In each station of a titration robot, a beaker on a slide moves into the foot of a hollow tower. Motor leads run down inside the tower's side walls. A liner must keep splashes and the moving slide away from them. 1,600 a year.

Origin: the measuring head's vertical axis in front of the tower, at the level of the tower's base; u points to the tower's back.

- The tower's back wall has its inner face at u = 126.5, with holes for M3 screws from outside at 20 mm either side of the centre, 118 mm up.
- Its mouth is 76.8 mm wide; a lip ends at u = 58, and the liner stays behind it.
- The slide is 70.8 mm wide with a round end, and reaches u = 123.4.
- A fixed roof lies 152.5 mm above the base.
- It is seen from the front, through the mouth.
- No load; acids and solvents splash on it.

The gap between slide and tower mouth is 3 mm a side, so the liner has to be thin. It is a U of 1 mm aluminium sheet, laser cut, bent twice and painted on account of the splashes and its visible inside.

Outside it measures 76.4 mm, which leaves 0.2 mm on each side in the mouth. Inside, the slide passes with 1.8 mm at the sides and 2.1 mm at the back. The front edges stand 0.5 mm behind the lip. The height is 152.2 mm, 0.3 mm short of the roof, so little can splash over the top.

Two 4.2 mm holes in the back take pressed-in M3 nuts. The screws then come from outside the tower, and no tool has to reach into the narrow U.

Both sides are closed over their full height. The slide motor's leads run down right behind one of them, at u = 81; a slot of 8 by 60 mm there, from u = 80 to 88, would leave them open to splashes over 60 mm of their height. The bends have an inner radius of 1 mm, equal to the sheet.

The part in build123d (millimetres):

```python
"""Tower liner."""

import math
from build123d import *

CLINCH = {3: 4.2, 4: 5.4}  # holes for self-clinching nuts and standoffs
MODULE_Z = 107
TOWER_BACK = 129
TOWER_WALL = 2.5
NOTCH_U = 58
LINER_SCREWS = [(-20, 225), (20, 225)]
LINER_TOP_Z = 259.2
LINER_T = 1
LINER_HALF = 38.2
ADD = Mode.ADD
CUT = Mode.SUBTRACT
ORIGIN = [(0, 0)]
AXES = {"x": (Plane.YZ, Vector(1, 0, 0)), "y": (Plane.XZ, Vector(0, 1, 0)), "z": (Plane.XY, Vector(0, 0, 1))}


def shifted(spots, a, b):
    return [(p + a, q + b) for p, q in spots]


def outline(corners):
    """A polygon; a third number rounds that corner."""
    points = [c[:2] for c in corners]
    turning = sum(a[0] * b[1] - a[1] * b[0] for a, b in zip(points, points[1:] + points[:1]))
    with BuildSketch() as sketch:
        Polygon(*(points if turning > 0 else points[::-1]), align=None)
        for a, b, radius in (c for c in corners if len(c) > 2 and c[2]):
            fillet(sketch.vertices().sort_by_distance((a, b, 0))[0], radius)
    return sketch.sketch


def bent(path, thickness, radius):
    """The section of a bent sheet from the corners of its middle line."""
    points, sides = [Vector(*p) for p in path], ([], [])
    ways = [(b - a).normalized() for a, b in zip(points, points[1:])]
    for k, point in enumerate(points):
        before, after = ways[max(k - 1, 0)], ways[min(k, len(ways) - 1)]
        across = Vector(0, 0, 1).cross(before + after) / (1 + before.dot(after)) * thickness / 2
        turn = before.cross(after).Z
        for side, way in zip(sides, (1, -1)):
            corner = point + across * way
            side.append((corner.X, corner.Y, 0 if abs(turn) < 1e-9 else radius + thickness * (turn * way < 0)))
    return outline(sides[0] + sides[1][::-1])


def laid(plan, axis, level):
    plane, way = AXES[axis]
    return Pos(way * level) * (plane * plan)


def prism(plan, start, end, axis="z", mode=ADD):
    return extrude(laid(plan, axis, start), amount=abs(end - start), dir=AXES[axis][1] * math.copysign(1, end - start), mode=mode)


def facing(spots, level, axis="z", way=1):
    """Places whose z points along the axis, or against it."""
    plane, along = AXES[axis]
    return [Plane(plane.from_local_coords((a, b, 0)) + along * level, plane.x_dir, along * way).location for a, b in spots]


def turned(profile, spots=ORIGIN, level=0, axis="z", way=1, mode=ADD):
    """A profile of (radius, height) revolved at each spot."""
    solid = Solid.revolve((Plane.XZ * outline(profile)).faces()[0], 360, Axis.Z)
    add([solid.moved(place) for place in facing(spots, level, axis, way)], mode=mode)


def hole(d, start, end, spots=ORIGIN, axis="z", sink=0, counter=None, draft=0):
    """A hole from the face at start; sink: the mouth of a 90 degree cone; counter: (diameter, depth)."""
    length = abs(end - start)
    mouth = [(sink / 2, 0), (d / 2, (sink - d) / 2)] if sink else [(counter[0] / 2, 0), (counter[0] / 2, counter[1]), (d / 2, counter[1])] if counter else [(d / 2, 0)]
    turned([(0, 0), *mouth, (d / 2 - length * math.tan(math.radians(draft)), length), (0, length)], spots, start, axis, math.copysign(1, end - start), CUT)


def above(spots, level):
    """Spots (across, height from the bench) in a piece whose origin lies at level."""
    return shifted(spots, 0, -level)


with BuildPart() as liner:
    back, side, top = TOWER_BACK - TOWER_WALL - LINER_T / 2, LINER_HALF - LINER_T / 2, LINER_TOP_Z - MODULE_Z
    prism(bent([(NOTCH_U + 0.5, -side), (back, -side), (back, side), (NOTCH_U + 0.5, side)], LINER_T, LINER_T), 0, top)
    hole(CLINCH[3], back + LINER_T / 2, back - LINER_T / 2, above(LINER_SCREWS, MODULE_Z), "x")

result = liner.part
```
